Wanted: the upright rod through which the drive swings the change-over selector by 32°. It stands on a lever at 140 mm from the main axis. Heights count from the lever's top face.

- Lever: 12.7 mm thick, hole 12.2 mm, with an M12 nut 10.8 mm high underneath.
- Base plate: from 59.3 to 72 mm. The rod passes through its curved slot, 17 mm wide, whose ends stop the swing.
- Fork that drives the rod: from 113.5 to 123 mm, with a slot 16.1 mm wide.

Base plate and fork are lowered over the rod together, without sight of it. The selector needs an estimated 13 Nm, so the fork pushes with 13 / 0.14 = 93 N. The rod should bend by no more than 0.1 mm under that. It stands in oil at up to 90 °C. One per changer, 300 a year.

A 16 mm rod fits the fork's slot with 0.1 mm of play and the base plate's with 0.5 mm on each side. It is turned from C45 bar.

The fork pushes at mid-height, 118 mm above the lever. With 93 N the rod bends there by about 0.08 mm, and the moment at its foot is 11 Nm. The thinnest section is the 9.4 mm relief above the thread. If it bore all of that moment, it would see 11,000 / 81.5 = 135 MPa, which C45 stands; in fact the 16 mm shoulder, drawn down on the lever by the nut, takes a share.

The M12 end is 27 mm long: 12.7 mm for the lever, 10.8 mm for the nut and 3.5 mm over.

The top stands 128 mm above the lever. Its last 4 mm taper to 12 mm, so that slot and fork find their way on. The taper starts 1 mm above the fork, which therefore always bears on the full diameter.

CAD program (CadQuery, mm):

```python
"""Throw rod."""

import cadquery as cq

LEDGE_Z = 1533
HUB_Z = 1428
HUB_TOP = 33
ROD_D = 16
THROW_T = 12.7
PLATE_T = 12.7
PLATE_Z = LEDGE_Z + PLATE_T
WHEEL_T = 9.53
FORK_Z = 41.5
LATCH_Z = FORK_Z + WHEEL_T

r, top = ROD_D / 2, PLATE_Z + LATCH_Z + 5 - HUB_Z - HUB_TOP - THROW_T

result = (
    cq.Workplane("XZ")
    .polyline([(0, -27), (4.7, -27), (6, -25.7), (6, -4), (4.7, -4), (4.7, 0), (r, 0), (r, top - 4), (r - 2, top), (0, top)])
    .close()
    .revolve(360, (0, 0, 0), (0, 1, 0))
)
```
